Needed: a cover for the rack drive on the outside of a crate gripper's jaw, so that an operator's fingers can't reach the moving rack, the pinion or the stop screws. Ten a year. Datum: the jaw's outer face and the floor that the crate stands on.

- Drive and tubes reach 92 mm out from the jaw. The lowest stop screw ends 11 mm above the floor.
- Fixing points: M6 threads in two upright ribs whose outer faces are 170 mm apart; 18 mm out from the jaw, 35 and 370 mm up.
- A cylinder and its tubes leave upward. It is 75.5 mm square and stands 3 to 79 mm out from the jaw, 12 mm inside the front rib's outer face.
- The upper stop screw rises with the rack and closes against its stop 324 mm up, under the cylinder.
- A plate passes over the cover, 407 mm up, when the jaw is reset.
- Reach at most 120 mm from the jaw.
- It is taken off for service, in a wet and dusty hall, and should be light.

The cover carries no load, so it is 1.5 mm aluminium sheet, 5052-H32, which folds well and resists the damp. At ten a year it is cut by laser, folded, welded at the top's two side seams and powder coated, with no tooling.

It is a tray with a back, two sides, a floor and a notched top. The sides stand 170 mm apart inside and lie flat on the ribs. The back's inner face is 99.5 mm from the jaw and clears the tubes by 7.5 mm. The floor closes the way to the lower stop screw; its inner face lies 8.5 mm up, 2.5 mm under the screw's end.

The top lies 405 mm up, 2 mm below the plate that passes over it. An open top would leave a hole of about 83 x 99 mm beside the cylinder, and a hand would reach through it to the upper stop screw, which closes 81 mm below the rim. So the top is folded over and notched from the jaw's side, with no gap wider than 8 mm. Through such a gap a finger reaches no more than 20 mm.

The notch clears the cylinder by 3 mm. Two tubes pass the top behind it, a 4 mm one 19 mm out from the jaw and a 6 mm one 48 mm out. They stand only 7 mm apart from front to rear, too close for a slot each, so they share one. It is just under 8 mm wide and slants past the thin tube to a 12 mm hole, which gives the thick one room to lean. Both are led into the slot as the cover slides on.

The strip of the top in front of the cylinder is 8 mm wide and 80 mm long. Left free, it would bend by about 10 mm under 10 N at its end, so the top is welded to both sides and ground flush.

The release button of the valve on the cylinder's lower port lies under the top. The crate is propped and the cover taken off before it is pressed.

Four 8 mm holes take the M6 screws. The extra play absorbs folding errors, and broad washers cover it. The inner corners of the cylinder's notch are rounded to 3 mm.

The model, in CadQuery:

```python
"""Left guard. Its back lies on z = 0, 101 mm out from the jaw's outer face, and z points to the jaw.

x points to the rear and y up; y = 0 is 206 mm above the floor.
GUARD_SCREW_X, LEFT_GUARD_X and TIP_X count from the crate's middle, with the jaw's outer face at -308.
"""

import math
import cadquery as cq

PLATE_TOP = 415
TOP_T = 8
PLATE_UNDER = PLATE_TOP - TOP_T
JAW_W, JAW_FOOT = 170, 7
GUARD_SCREW_X, GUARD_SCREW_ZS = -326, (35, 370)
GUARD_T, GUARD_R = 1.5, 3
LEFT_GUARD_X, LEFT_GUARD_D, LEFT_GUARD_TOP = -409, 99, PLATE_UNDER - 2
LEFT_GUARD_W, LEFT_GUARD_H, LEFT_GUARD_Z = JAW_W + 2 * GUARD_T, LEFT_GUARD_TOP - JAW_FOOT, (LEFT_GUARD_TOP + JAW_FOOT) / 2
TIP_X, TIP_Y, TIP_SIDE, TIP_PLAY = -349, -35.5, 75.5, 3  # the cylinder that leaves through the top, and the gap round it
TUBE_SLOT_W, TUBE_SLOT_MOUTH = 8, 19  # it slants from the jaw's side past the 4 mm tube
TUBE_HOLE, TUBE_HOLE_D = (29, 53), 12  # at the slot's end, for the 6 mm tube
SEAM = 0.3  # between folded walls; the top's seams with the sides are welded and ground, but drawn open


def tray(length, width, depth, t):
    """Sheet on z = 0 with walls folded up on all four sides; outer sizes, inside radius t."""
    sheet = cq.Workplane("XY").box(length - 4 * t, width - 4 * t, t, centered=(True, True, False))
    c = math.sqrt(0.5)
    for a in (0, 90, 180, 270):
        out, side = (length / 2, width / 2) if a in (0, 180) else (width / 2, length / 2)
        bend = (
            cq.Workplane("XZ", origin=(out - 2 * t, side - 2 * t, 0))
            .moveTo(0, 0)
            .threePointArc((2 * t * c, 2 * t * (1 - c)), (2 * t, 2 * t))
            .lineTo(2 * t, 3 * t)
            .lineTo(t, 3 * t)
            .lineTo(t, 2 * t)
            .threePointArc((t * c, t * (2 - c)), (0, t))
            .close()
            .extrude(2 * (side - 2 * t))
        )
        wall = (
            cq.Workplane("XY")
            .box(t, 2 * (side - t - SEAM), depth - 3 * t, centered=(False, True, False))
            .translate((out - t, 0, 3 * t))
        )
        sheet = sheet.union(bend.union(wall).rotate((0, 0, 0), (0, 0, 1), a))
    # the flat between the bends is t short of nothing: the bends start where it ends
    return sheet


# floor and top keep fingers from the stops
guard = tray(LEFT_GUARD_W, LEFT_GUARD_H, LEFT_GUARD_D, GUARD_T)

screw = GUARD_SCREW_X - LEFT_GUARD_X
guard = guard.cut(
    cq.Workplane("YZ")
    .pushPoints([(z - LEFT_GUARD_Z, screw) for z in GUARD_SCREW_ZS])
    .circle(8 / 2)
    .extrude(LEFT_GUARD_W, both=True)
)

# the top's notches, open to the jaw; no gap over 8
top = cq.Workplane("XZ", origin=(0, LEFT_GUARD_H / 2, 0))
reach, r, (x, z) = TIP_SIDE / 2 + TIP_PLAY, TUBE_SLOT_W / 2, TUBE_HOLE
z0, z1 = TIP_X - LEFT_GUARD_X - reach, LEFT_GUARD_D + GUARD_R
tip_notch = (
    top.center(TIP_Y, (z0 + z1) / 2)
    .rect(2 * reach, z1 - z0)
    .extrude(GUARD_T)
    .edges("|Y")
    .fillet(GUARD_R)
)
tube_slot = (
    top.polyline([(x - r, z), (x + r, z), (TUBE_SLOT_MOUTH + r, LEFT_GUARD_D), (TUBE_SLOT_MOUTH - r, LEFT_GUARD_D)])
    .close()
    .extrude(GUARD_T)
)
tube_hole = cq.Workplane("XZ", origin=(0, LEFT_GUARD_H / 2, 0)).moveTo(x, z).circle(TUBE_HOLE_D / 2).extrude(GUARD_T)
guard = guard.cut(tip_notch).cut(tube_slot).cut(tube_hole)

result = guard
```
